A rubber safety edge wraps round each end of a driverless carrier, and this piece holds it on the frame so that it can be pushed on and pulled off by hand. The datum is the middle of the frame band's end face: the band is 28 mm high and 1,093 mm wide with 97 mm corner radii, has M5 threads at ±120 and ±390 mm and one on each side 136.5 mm back, and holds a socket for the edge's 10 mm plug 308 mm to one side of the middle; the next rail begins 187.5 mm back on each side. Threads, socket and next rails are all centred 1.5 mm above the datum. The edge's groove is 18.2 mm wide at its 2.4 mm lips, 19.6 mm behind them and 5.1 mm deep, bumps come at up to 0.1 m/s, and 80 are needed a year.

The edge must clip on all the way round, corners included, so the same barbed profile has to run without a break for about 1.38 m. An extrusion gives that profile for a modest die, and 6063-T6 can still be bent.

The section is 18 mm wide at its foot and 5 mm thick. Barbs of 0.7 mm stand out from half its depth, with sloping fronts that spread the rubber lips as they are pushed on. There is 0.1 mm of play to the groove on every face.

Bending it flatwise to 96 mm radius stretches the outside by 2.5 / 98.7, or 2.5%. The bend is slightly tighter than the band's corner, so the rail stands about 0.3 mm off there and bears on the flats, where the screws are.

Six M5 screws are countersunk, since the rubber covers them. An 11 mm hole lets the plug through, and each end stops 2 mm short of the next rail.

The part in FreeCAD (millimetres):

```python
"""End rail, drawn in its place on the carrier: the origin is on the floor under the carrier's middle, z is up, and the band's end face looks to -y with its middle, the datum, at (0, -746.5, 56)."""

import FreeCAD as App
import Part
from FreeCAD import Vector

WIDTH, LENGTH, CORNER = 1100, 1500, 100
HALF_W, HALF_L = WIDTH / 2, LENGTH / 2
FLOOR_GAP = 42
COVER_IN = 2
COVER_T = 1.5
SEAM_Y = 560
BUMPER_H = 31
BUMPER_Z = FLOOR_GAP + BUMPER_H / 2
RAIL_T = 5
RAIL_NECK = 18
RAIL_BARB = 0.7
RAIL_HEAD = 2.5
END_SCREWS_X = (-390, -120, 120, 390)
LEG_SCREW_Y = 610
BAND_T = 5
BAND_IN = COVER_IN + COVER_T
BAND_X, BAND_Y = HALF_W - BAND_IN, HALF_L - BAND_IN  # the bumper's rails lie on the band
EDGE_LEAD_X = -308
EDGE_PLUG = 10
CLEAR = {3: 3.4, 4: 4.5, 5: 5.5, 6: 6.6, 8: 9, 10: 11, 12: 13.5}  # ISO 273
SIDES = (1, -1)


def countersunk(d, start, way, length):
    """A clearance hole for ISO 10642."""
    head = 2.24 * d
    depth = (head - CLEAR[d]) / 2
    sink = Part.makeCone(head / 2, CLEAR[d] / 2, depth, start, way)
    return sink.fuse(Part.makeCylinder(CLEAR[d] / 2, length - depth, start + way * depth, way))


END_SCREWS = [(Vector(x, -BAND_Y, BUMPER_Z), Vector(0, 1, 0)) for x in END_SCREWS_X] + [(Vector(u * BAND_X, -LEG_SCREW_Y, BUMPER_Z), Vector(-u, 0, 0)) for u in SIDES]


def edge_lead_hole(d):
    return Part.makeCylinder(d / 2, RAIL_T + BAND_T, Vector(EDGE_LEAD_X, -BAND_Y - RAIL_T, BUMPER_Z), Vector(0, 1, 0))


def rail_section():
    neck, head, step = RAIL_NECK / 2, RAIL_NECK / 2 + RAIL_BARB, RAIL_T - RAIL_HEAD
    half = [(0, neck), (step, neck), (step, head), (step + 0.7, head), (RAIL_T, neck - 0.5)]
    return half + [(x, -y) for x, y in half[::-1]]


RAIL_END = SEAM_Y + 1
RAIL_BEND = CORNER - BAND_IN - 0.3


def round_the_front(section, end_y):
    points = [Vector(BAND_X + x, -end_y, BUMPER_Z + z) for x, z in section]
    face = Part.Face(Part.makePolygon(points + points[:1]))
    centre = Vector(BAND_X - RAIL_BEND, -BAND_Y + RAIL_BEND, 0)
    run = Vector(0, centre.y + end_y, 0)

    leg = face.extrude(run)
    bend_start = face.translated(run)
    bend = bend_start.revolve(centre, Vector(0, 0, -1), 90)
    front = bend_start.rotated(centre, Vector(0, 0, 1), -90).extrude(Vector(-2 * centre.x, 0, 0))

    others = [s.mirror(Vector(0, 0, 0), Vector(1, 0, 0)) for s in (bend, leg)]
    return leg.multiFuse([bend, front] + others).removeSplitter()


rail = round_the_front(rail_section(), RAIL_END)
for start, way in END_SCREWS:
    rail = rail.cut(countersunk(5, start - way * RAIL_T, way, RAIL_T))
rail = rail.cut(edge_lead_hole(EDGE_PLUG + 1))

result = rail
Part.show(result)
```
